- Purpose: the fixed base on which a navigation laser is levelled, on top of a driverless truck.
- Below: a steel tube, 76.1 outside and 69.7 inside, joined to it for good and centred on it.
- Above, with a gap of 26 mm: a levelling plate that carries the 2.4 kg laser. It stands on three M8 studs on a 140 mm circle, with nuts on both sides of each plate.
- The laser's 6 mm cable comes up the tube and leaves through the gap.
- The laser must be set level to about 0.1° with ordinary spanners.
- 150 a year, painted together with the tube.

A flat disc does this: 8 mm S235, laser-cut, welded to the tube and coated with it.

The studs decide the diameter. On their 140 circle, 164 mm leaves 7.5 mm of steel outside each 9 mm hole. Inward, the M8 nuts end some 24 mm from the tube, which is room for a spanner on the lower ones.

That circle also makes levelling easy. The three studs form a triangle 105 mm high, so one turn of an M8 nut, 1.25 mm, tilts the laser by 0.7°; a seventh of a turn gives the 0.1° asked for.

The 40 mm hole in the middle passes the cable with ample room to bend into the gap. It is smaller than the tube's bore, so the weld outside the tube has solid plate on both sides.

The part in CadQuery (millimetres):

```python
"""Laser flange."""

import cadquery as cq

PLATE = 8
LASER_DISC_D = 164
CLEARANCE = {3: 3.4, 4: 4.5, 5: 5.5, 6: 6.6, 8: 9, 10: 11, 12: 13.5, 16: 17.5}
LEVEL_STUD_D = 8

result = (
    cq.Workplane("XY")
    .circle(LASER_DISC_D / 2)
    .circle(20)
    .extrude(PLATE)
    .faces(">Z")
    .workplane(origin=(0, 0, PLATE))
    .polarArray(140 / 2, -90, 360, 3)
    .hole(CLEARANCE[LEVEL_STUD_D])
)
```
